- In a fire nozzle, spreads the water into a ring at the mouth and so sets the flow.
- Datum: jet axis and the flat end of a central stem; downstream is positive.
- The stem is 14 mm in diameter, with an M8 thread 18 mm deep in its end.
- The barrel's bore flares from 60 mm at −11 to a lip of 68 mm at −5.
- For a straight jet, a sleeve with an 84.1 mm bore surrounds the mouth as far as +15. For fog it is drawn back.
- 40 L/s at 8 bar; up to 12 bar in the barrel.
- Fire water with sand, at about 40 m/s.
- Must be replaceable from the front.
- 120 a year.

At 8 bar water leaves at 40 m/s, so 40 L/s needs about 1,000 mm², a little more with losses. A 5 mm ring at the lip gives π × 67 × 5 = 1,050 mm².

The upstream face is a cone that opens from 20 to 66 mm in 8 mm of length and turns the flow outward. The rim is 70 mm. That leaves 1,700 mm² inside the forward sleeve, more than the ring, so the lip alone sets the flow.

I turn it from 6061 and hard-anodise it against sand. A 14.1 mm recess passes through the cone and centres it on the stem. Its floor rests on the stem's end, which fixes the gap without shims. One M8 screw holds it from the front, through 16 mm of metal. Full pressure over the lip gives at most 1.2 × 3,632 = 4.4 kN, or 119 MPa in that screw.

The model, in CadQuery:

```python
"""Baffle."""

import cadquery as cq

edge = 0.5  # chamfer on the square outer corners

# The half section of a turned piece along z
result = (
    cq.Workplane("XZ")
    .moveTo(14.1 / 2 + edge, -8)
    .lineTo(20 / 2, -8)
    .lineTo(66 / 2, 0)
    .lineTo(70 / 2, 2)
    .lineTo(70 / 2, 9 - edge)
    .lineTo(70 / 2 - edge, 9)
    .lineTo(26 / 2, 9)
    .lineTo(26 / 2, 16 - edge)
    .lineTo(26 / 2 - edge, 16)
    .lineTo(8.5 / 2 + edge, 16)
    .lineTo(8.5 / 2, 16 - edge)
    .lineTo(8.5 / 2, edge)
    .lineTo(8.5 / 2 + edge, 0)
    .lineTo(14.1 / 2, 0)
    .lineTo(14.1 / 2, -8 + edge)
    .close()
    .revolve(360, (0, 0, 0), (0, 1, 0))
)
```
